- Two shafts of a measuring instrument each run in a matched pair of angular-contact bearings, 25 x 37 x 7, mounted back to back. This ring keeps the inner rings of a pair apart.
- Datum: the shaft's axis and the inner face of the first bearing.
- The second bearing starts 10 mm further on. The shaft between them is 25 mm.
- The inner rings' faces reach out to about 28.8 mm diameter.
- A second ring, with a 33 mm bore, stands between the outer rings and does not turn with the shaft.
- The bearings have their preload ground in. It is right only if both spacing rings are equally long.
- Load: the clamping force of the shaft's locknut.
- Motion: one shaft turns endlessly at up to 180°/s, the other swings through 140°.
- The bearings are greased for life, so the ring must not shed rust. One ring per shaft: 80 a year.

Length is what counts here. If this ring is shorter than its outer partner, the locknut draws the inner rings together and the preload rises; if longer, the preload falls and play may appear. So the ring is turned with grinding stock on its ends and then ground to one length with the outer ring, 10 mm.

The other sizes can be loose. The 25.2 mm bore slips over the 25 mm shaft, as the bearings and not the spacer set the centre. The outside is 28.5 mm, so it bears on the inner rings alone and stays (33 - 28.5)/2 = 2.25 mm clear of the standing ring.

Stainless 303 turns well and needs no coating, which would alter the ground length. The outer edges are broken by only 0.2 mm, since the wall is 1.65 mm and the end faces have to carry the nut's force.

The model, in CadQuery:

```python
"""Inner spacer. Ground to one length with the outer one, so that the matched bearings keep their preload."""

import cadquery as cq

BEARINGS = {696: (6, 15, 5), 698: (8, 19, 6), 6805: (25, 37, 7), 796: (6, 15, 5), 798: (8, 19, 6), 708: (8, 22, 7), 7805: (25, 37, 7)}
PAIR_L = 24
INNER_SHOULDER = 28.5


def round_part(d, length, hole=0, edge=0.2):
    """A pin, magnet, bush, spacer or ring that stands on z = 0."""
    part = cq.Workplane("XY").circle(d / 2).extrude(length).faces("|Z").edges().chamfer(edge)
    if hole:
        part = part.faces(">Z").workplane(origin=(0, 0, length)).hole(hole)
    return part


inside, _, width = BEARINGS[7805]

result = round_part(INNER_SHOULDER, PAIR_L - 2 * width, inside + 0.2)
```
